- Frame of a covered linear axis: it holds guides and screw supports in line and forms the lower half of the enclosure. 6,000 a year.
- Datum: sole (z = 0), middle (y = 0), motor end (x = 0).
- Two steel guide rails, 12 wide and 310 long, at y = ±32 from x = 74 to 384, with M3 screws at 25 mm pitch. They must lie level and parallel within 0.02 mm.
- Screw supports, 80 wide: 72 long at the motor end, and 16 long with its outer face at x = 402. They stand at the same height as the guides.
- A saddle, 92 wide, moves between; its arms leave sideways at z = 50.5.
- Payload 40 kg; thrust 720 N, 29 mm above the supports' feet. In an end stop the saddle hits a support with up to 6.7 kN, 20 mm above its foot.
- Lies on a flat bench and is held by M6 bolts, and by M4 bolts beside the walls, all put in from above.
- The customer's switches, on M3 square nuts (DIN 562), must be movable along either side.
- Light: the axis is sold by mass as well as price.

One section along 402 mm, in a light metal, at 6,000 a year: that is an extrusion, in 6063-T6. It is 102 wide and 49 high. The 3.5 mm walls only enclose, so they stay thin; the 10 mm floor carries the load. Walls and saddle are 1.5 mm apart, and so are wall tops and arms.

An extrusion isn't flat enough for guides. The sole is faced first, and from it the seats are milled to z = 9, for rails and screw supports alike. Each rail seat is 13 wide for a 12 mm rail, which lies against its inner edge. That edge sets the line.

The supports are placed by two 4 mm dowels each and held by M5 threads. Six counterbored M6 holes sit at y = ±18, beside a trough under the screw. Four more, for M4, sit at y = ±42, beside the walls. A T-slot in each side, 4.5 mm up, takes the switch nuts and comes free with the extrusion.

CAD program (CadQuery, mm):

```python
"""Base."""

import math
import cadquery as cq

SIDES = (1, -1)
CLEARANCE = {2: 2.4, 2.5: 3, 3: 3.4, 4: 4.5, 5: 5.5, 6: 7, 8: 9}
DRILL_POINT = 140
DOWEL_L = 12
DOWEL_SEAT_D = 3.98
MOUTH = 0.3
BASE_L, BASE_W, BASE_H, BASE_WALL, BASE_R = 402, 102, 49, 3.5, 3
BASE_FLOOR, SEAT_Z, TROUGH_W, TROUGH_Z, PAD_W = 10, 9, 20, 6, 82
BASE_HOLE_PITCH = 100
BASE_HOLE_PAIRS = 3
BASE_HOLE_Y = 18
SIDE_HOLE_XS, SIDE_HOLE_Y = (155, 355), 42  # fixing holes beside the walls
T_SLOT_Z, T_SLOT_MOUTH, T_SLOT_LIP, T_SLOT_W, T_SLOT_DEPTH = 4.5, 3.4, 1.5, 5.8, 4  # DIN 562 M3 nuts of the buyer's switches slide in from the tail
HOUSING_L = 72
TAIL_T = 16
FOOT_HOLE_Y, FOOT_SCREW_XS, FOOT_DOWEL_X = 34.5, (18, 49), 60
TAIL_SCREW_Y, TAIL_DOWEL_Y = 34, 22
TAIL_SCREW_X = 5
PAD_R = 6.5
GUIDE_Y = 32
GUIDE_W = 12
GUIDE_PITCH = 25
GUIDE_SCREWS = 12
GUIDE_SEAT_W = 13
GUIDE_X = (HOUSING_L + BASE_L - TAIL_T) / 2


def mirrored(half):
    """A whole section from its +y half; corners are (y, z, radius), from the bottom up."""
    return half + [(-y, z, r) for y, z, r in reversed(half)]


T_SLOT = [(0, T_SLOT_MOUTH), (T_SLOT_LIP, T_SLOT_MOUTH), (T_SLOT_LIP, T_SLOT_W), (T_SLOT_DEPTH, T_SLOT_W)]
BASE_SECTION = mirrored([(BASE_W / 2 - 1, 0, 0), (BASE_W / 2, 1, 0),
                         *[(BASE_W / 2 - depth, T_SLOT_Z - s * width / 2, 0.4) for s in SIDES for depth, width in T_SLOT[::s]],
                         (BASE_W / 2, BASE_H, BASE_R), (BASE_W / 2 - BASE_WALL, BASE_H, 0.4), (BASE_W / 2 - BASE_WALL, BASE_FLOOR, 2),
                         (TROUGH_W / 2, BASE_FLOOR, 1), (TROUGH_W / 2, TROUGH_Z, 2)])

FOOT_SCREWS = [(x, s * FOOT_HOLE_Y) for x in FOOT_SCREW_XS for s in SIDES]
TAIL_SCREWS = [(BASE_L - TAIL_T + TAIL_SCREW_X, s * TAIL_SCREW_Y) for s in SIDES]
HOUSING_DOWELS = [(x, s * y) for x, y in ((FOOT_DOWEL_X, FOOT_HOLE_Y), (BASE_L - TAIL_T + TAIL_SCREW_X, TAIL_DOWEL_Y)) for s in SIDES]

body = cq.Workplane("YZ").polyline([(y, z) for y, z, _ in BASE_SECTION]).close().extrude(BASE_L)
for radius in sorted({r for _, _, r in BASE_SECTION if r}):
    corners = {(round(y, 3), round(z, 3)) for y, z, r in BASE_SECTION if r == radius}
    body = (
        body.edges("|X")
        .filter(lambda e: (round(e.Center().y, 3), round(e.Center().z, 3)) in corners)
        .fillet(radius)
    )

floor = cq.Workplane("XY", origin=(0, 0, BASE_FLOOR))
seat = cq.Workplane("XY", origin=(0, 0, SEAT_Z))

# seats of rails and housings; each rail lies against its seat's inner edge
seats = (
    cq.Workplane("XY", origin=(0, 0, SEAT_Z))
    .pushPoints([(BASE_L / 2, s * (GUIDE_Y + (GUIDE_SEAT_W - GUIDE_W) / 2)) for s in SIDES])
    .rect(BASE_L, GUIDE_SEAT_W)
    .extrude(BASE_FLOOR - SEAT_Z)
)
for x, length in ((0, HOUSING_L), (BASE_L, TAIL_T)):
    pad = (
        cq.Workplane("XY", origin=(x, 0, SEAT_Z))
        .rect(2 * (length + PAD_R), PAD_W)
        .extrude(BASE_FLOOR - SEAT_Z)
        .edges("|Z")
        .fillet(PAD_R)
    )
    seats = seats.union(pad)
body = body.cut(seats)

# mounting holes for ISO 4762 M6
body = (
    body.copyWorkplane(floor)
    .center(BASE_L / 2, 0)
    .rarray(BASE_HOLE_PITCH, 2 * BASE_HOLE_Y, BASE_HOLE_PAIRS, 2)
    .cboreHole(CLEARANCE[6], 11, 5)
)

# tapped holes of the rails, M3
body = (
    body.copyWorkplane(seat)
    .center(GUIDE_X, 0)
    .rarray(GUIDE_PITCH, 2 * GUIDE_Y, GUIDE_SCREWS, 2)
    .cskHole(3, 3 + 2 * MOUTH, 90)
)

# tapped holes of the housings, M5
body = (
    body.copyWorkplane(seat)
    .pushPoints(FOOT_SCREWS + TAIL_SCREWS)
    .cskHole(5, 5 + 2 * MOUTH, 90)
)

body = (
    body.copyWorkplane(floor)
    .pushPoints([(x, s * SIDE_HOLE_Y) for s in SIDES for x in SIDE_HOLE_XS])
    .cboreHole(CLEARANCE[4], 7.5, 4.5)
)

# reamed dowel holes, each with its deeper pilot drilling
r = DOWEL_SEAT_D / 2
core = (round(DOWEL_SEAT_D, 1) - 0.2) / 2
depth = DOWEL_L / 2
drill_depth = depth + 1
dowel_hole = (
    cq.Workplane("XZ")
    .polyline([
        (0, 0), (r + MOUTH, 0), (r, -MOUTH), (r, -depth), (core, -depth), (core, -drill_depth),
        (0, -drill_depth - core / math.tan(math.radians(DRILL_POINT / 2))),
    ])
    .close()
    .revolve(360, (0, 0, 0), (0, 1, 0))
)
for x, y in HOUSING_DOWELS:
    body = body.cut(dowel_hole.translate((x, y, SEAT_Z)))

result = body
```
